Two stainless shaft ends face each other between the hull and the track of a small robot. They never line up quite exactly. The part between them passes the torque on.

- Each shaft end is a flat jaw, 38 mm across, with a slot 10 mm wide and 6 mm deep right across its face. The two slots stand at right angles.
- The jaw faces are 5.5 mm apart; the datum is midway between them.
- The shafts may be 1 mm out of line and half a degree out of true.
- Torque 10 N m, peak 20, in both directions; 50 rpm.
- A fixed sleeve of 46 mm bore surrounds the joint. Round the jaw on the hull's side, up to its face, the bore is only 41 mm.
- It gets wet, and nobody will grease it.
- It should drop out freely when the track is taken off.
- Two per robot, 600 a year.

With crossed slots given, an Oldham disc fits: a tenon on each face, square to the other, so that each slides in its own slot. Acetal slides on stainless steel without grease and doesn't swell much in water. The disc is turned from rod, and its tenons are milled.

The core is 4.5 mm thick in the 5.5 mm space, which leaves 0.5 mm on each side. Half a degree across 38 mm takes 0.33 mm, so the faces don't bind. The tenons are 9.9 mm wide, with 0.1 mm of play in the slot, and 6 mm high, of which 5.5 mm engage.

They bear hardest at their ends, 18.3 mm from the axis. At 20 N m that is 3 × 20,000 / (2 × 5.5 × 18.3²) = 16 MPa, which acetal stands for short peaks; at the rated torque it is 8.

At 38 mm across, the disc's core keeps 4 mm to the sleeve. The tenon on the hull's side turns in the 41 mm bore and keeps 1.5 mm, still more than the shafts' offset of 1 mm.

The part in OpenSCAD (millimetres):

```openscad
// Coupling disc. It floats between the jaws, with a tenon on each face, square to the other.

$fn = 96;

JAW_D = 38;
JAW_SLOT = 10;
JAW_DEPTH = 6;
DISC_CORE = 4.5;

TENON = JAW_SLOT - 0.1;
DISC_HALF = DISC_CORE / 2 + JAW_DEPTH;

eps = 0.01;

// Clears the upper face on both sides of a tenon that runs along y.
module tenon_cut() {
    for (k = [0, 180])
        rotate([0, 0, k])
            translate([TENON / 2, -JAW_D / 2, DISC_CORE / 2])
                cube([JAW_D, JAW_D, JAW_DEPTH + eps]);
}

difference() {
    cylinder(d = JAW_D, h = 2 * DISC_HALF, center = true);
    tenon_cut();
    rotate([180, 0, 90]) tenon_cut();
}
```
